Two alike posts hang side by side, 100 apart, from the rear cross member of a machine's table. The inner one holds the end of a rail that carries an electrical cabinet; the other is unloaded.

Heights are from the floor, depths from the inside of the rear cover panel:
- The member's underside is at 975, and covers depths 8 to 58.
- The rail is 50 square, between heights 238 and 288. It butts against the post at depth 50, with its middle 21 to one side of the post's.
- The panel lies flat against the post's back.
- Load from the rail: 250 N.
- Everything is welded, indoors; 120 posts a year.

The load is trivial, so the neighbours decide the section. The post must fill the depth from the panel to the rail's end, which is 50. Across, the rail's edge lies 21 + 25 = 46 from the post's middle. A width of 100 covers it, though the rail's last 4 lie over the tube's rounded corner, where the weld fills the gap. At a pitch of 100 the two posts just meet.

Tube 100 × 50 × 4 in S235 is a stock size with exactly those outsides. The 4 mm wall welds easily to member and rail.

The length runs from the member's underside at 975 down to 232, so it is 743. That puts the foot 6 below the rail, enough for a seam along the rail's lower edge. Two square saw cuts make the whole part: it needs no holes, and it is painted with the table frame once that is welded.

The model, in CadQuery:

```python
"""Post. z = 0 is its foot, 232 above the floor; its back, against the panel, is at y = -25."""

import cadquery as cq

FRONT_Z = (480, 1052)
DECK_Z = (FRONT_Z[1], 1075)
LEG = (100, 50, 4)
LEG_Z = (228, DECK_Z[1])
POST_FOOT = 232
REAR_MEMBER = (50, 100, 4)


def hollow(width, height, wall, length):
    """Cold-formed tube, EN 10219."""
    outer = cq.Workplane("XY").rect(width, height).extrude(length).edges("|Z").fillet(2 * wall)
    bore = (
        cq.Workplane("XY")
        .rect(width - 2 * wall, height - 2 * wall)
        .extrude(length)
        .edges("|Z")
        .fillet(wall)
    )
    return outer.cut(bore)


result = hollow(*LEG, LEG_Z[1] - REAR_MEMBER[1] - POST_FOOT)
```
